This lower half of a duct leads a robot vacuum's fan air to slots in its right flank. From the robot's centre on the floor (x left, y rear, z up, mm), the fan's mouth is 17 × 17.5, centred at (−66, −37, 37.3), with 2.8 mm left for a seal. The way runs rearward between the roller frame at x −90.2 and the wheel housing at x −103.4, which ends at y 41 with a screw ear to (−124, 49.1), then in front of a wall at y 58.5. The housing's front screw ear, 7.2 wide at z 35 to 37, runs from its screw at (−99.5, −36) to the housing's side, which it meets as far back as y −28. A foam block 47 wide and 10 thick stands outside radius 157, 156° from +x; the shell's inside is at radius 172. A cover closes the duct on a rim at z = 49.1 and rises to 74 beyond x = −91; its tongue fills the top of the inlet down to z = 46.3 and backs the seal there. Fittings below reach z = 25, and the roller frame's arm 26.4 when the roller floats up. Screw posts for 2.9 mm screws end at (−47, −19, 47.1) and (−118.5, 78, 47.1). Yearly need: 100,000.

The passage winds round the wheel housing, so a closed duct could not come off a core. An open trough with a separate cover can be moulded in ABS, drawn straight upward and welded.

The trough runs from z = 27 to the rim at 49.1, with walls of 1.6 mm. In the narrow corridor it is 12.1 mm wide outside and 8.9 inside. Under the raised cover that gives about 8.9 × 43.8 = 390 mm², more than the fan mouth's 298 mm², so the corridor is not the tightest point.

The outer corners of the three bends are rounded by 10 to 12 mm to ease the turns; the one of 10 mm also clears the housing's front screw ear, by 2.7 mm. The inlet is a notch 17 mm wide, open at the top so that it needs no slide. At the far end the trough widens to hold the foam block and stops about 1 mm short of the shell. Two ears at the rim take the screws.

The part in FreeCAD (millimetres):

```python
"""Exhaust duct."""

import math

import FreeCAD as App
import Part
from FreeCAD import Vector

DRAFT = 0.6
WALL = 2.0
BIG = dict(d=2.9, head=5.5, high=2.4, pilot=2.3, clear=3.3, boss=5.8)  # ISO 7049 ST2.9
R = 174.5
BAY_X = 110.0
BAY_Y = 61.2
TUB_X = (103.5, 144.5)
TUB_Y = (-78.0, 41.0)
HOOD_X = 86.3
FAN_AT = (-44.0, -72.0)
FAN_D = 64.0
FAN_Z = 16.0
MUFFLER_Z, MUFFLER_WALL, MUFFLER_SCREWS, MUFFLER, MUFFLER_R, MUFFLER_ANGLE = (27.0, 49.1, 74.0), 1.6, [(-47, -19), (-118.5, 78)], (47.0, 44.0, 10.0), 157.0, 156.0


def polar(r, angle, about=(0, 0)):
    return (about[0] + r * math.cos(math.radians(angle)), about[1] + r * math.sin(math.radians(angle)))


def placed(point, angle, about):
    """A point of a module's own plan, in the plan that carries the module."""
    return polar(math.hypot(*point), angle + math.degrees(math.atan2(point[1], point[0])), about)


def outline(points, inset, z):
    """A closed wire through the points, counterclockwise and moved inwards by the inset; (x, y, r) rounds that corner."""
    corners = []
    for i, point in enumerate(points):
        before, after = points[i - 1], points[(i + 1) % len(points)]
        u = Vector(point[0] - before[0], point[1] - before[1], 0).normalize()
        v = Vector(after[0] - point[0], after[1] - point[1], 0).normalize()
        nu, nv = Vector(-u.y, u.x, 0), Vector(-v.y, v.x, 0)
        corner = Vector(point[0], point[1], z) + (nu + nv) * (inset / (1 + nu.dot(nv)))
        if len(point) > 2:
            turn = math.atan2(u.cross(v).z, u.dot(v))
            # an outer corner gets tighter inwards, an inner corner wider
            r = point[2] - math.copysign(inset, turn)
            half = abs(turn) / 2
            middle = corner + (v - u).normalize() * (r / math.cos(half) - r)
            corners.append((corner - u * (r * math.tan(half)), middle, corner + v * (r * math.tan(half))))
        else:
            corners.append((corner,))
    edges = []
    for i, corner in enumerate(corners):
        edges.append(Part.LineSegment(corners[i - 1][-1], corner[0]).toShape())
        if len(corner) > 1:
            edges.append(Part.Arc(*corner).toShape())
    return Part.Wire(edges)


def link(a, b, r, z):
    """Two like circles and their tangents: a slot."""
    way = math.degrees(math.atan2(b[1] - a[1], b[0] - a[0]))
    a1, a2, a3 = [Vector(*polar(r, way + t, a), z) for t in (90, 180, 270)]
    b1, b2, b3 = [Vector(*polar(r, way + t, b), z) for t in (-90, 0, 90)]
    return Part.Face(Part.Wire([
        Part.Arc(a1, a2, a3).toShape(),
        Part.LineSegment(a3, b1).toShape(),
        Part.Arc(b1, b2, b3).toShape(),
        Part.LineSegment(b3, a1).toShape(),
    ]))


def pad(points, start, end, inset=0):
    """A solid from start to end, narrowing by the draft."""
    narrowed = inset + abs(end - start) * math.tan(math.radians(DRAFT))
    return Part.makeLoft([outline(points, inset, start), outline(points, narrowed, end)], True, True)


OUTLET_SEAL = ((24.0, 23.5), (17.0, 17.5))
BLOWER_MOUTH = (FAN_AT[0] - FAN_D / 2 + 10, FAN_AT[1] + FAN_D / 2 + 3, FAN_Z + 21.3)
EXHAUST_START, EXHAUST_X = BLOWER_MOUTH[1] + 2.8, (0.4 - TUB_X[0], -HOOD_X - 4.7)


def exhaust_plan():
    """From the blower's mouth, between the roller and the right wheel and round the wheel's housing, to the slots of the shell."""
    (outer, inner), x, bay, half = EXHAUST_X, BLOWER_MOUTH[0], BAY_Y - 3.3, MUFFLER[0] / 2 + MUFFLER_WALL
    mouth = [placed((r, s * half), MUFFLER_ANGLE, (0, 0)) for r, s in ((MUFFLER_R - 1, -1), (R + 9, -1), (R + 9, 1), (MUFFLER_R - 1, 1))]
    return [(x + 13, EXHAUST_START), (x + 13, -9, 12), (inner, -9, 4), (inner, bay, 12), (-BAY_X - 3.1, bay), *mouth, (-128, 49.6), (-122.6, 49.6), (-113.3, TUB_Y[1] + 0.5),
            (outer, TUB_Y[1] + 0.5, 3), (outer, -30, 10), (x - 14, -30), (x - 14, EXHAUST_START)]


low, split, _ = MUFFLER_Z

# the duct ends at the round shell, open towards its slots
shell_r = R - 3.2
shell = Part.makeCone(shell_r - (split - low) * math.tan(math.radians(DRAFT)), shell_r, split - low, Vector(0, 0, low))
duct = pad(exhaust_plan(), split, low).common(shell)

# screw tabs
tabs = [link(at, (at[0] - 9, at[1] - 4), 4, split - WALL).extrude(Vector(0, 0, WALL)) for at in MUFFLER_SCREWS]
duct = duct.multiFuse(tabs).removeSplitter()

# channel
duct = duct.cut(pad(exhaust_plan(), split, low + MUFFLER_WALL, MUFFLER_WALL))

# opening to the blower
x, w = BLOWER_MOUTH[0], OUTLET_SEAL[1][0] / 2
opening = [(x - w, EXHAUST_START - 3), (x + w, EXHAUST_START - 3), (x + w, EXHAUST_START + 3), (x - w, EXHAUST_START + 3)]
duct = duct.cut(pad(opening, split, low + MUFFLER_WALL))

# screw holes
for at in MUFFLER_SCREWS:
    duct = duct.cut(Part.makeCylinder(BIG["clear"] / 2, WALL, Vector(at[0], at[1], split - WALL)))

result = duct.removeSplitter()
Part.show(result)
```
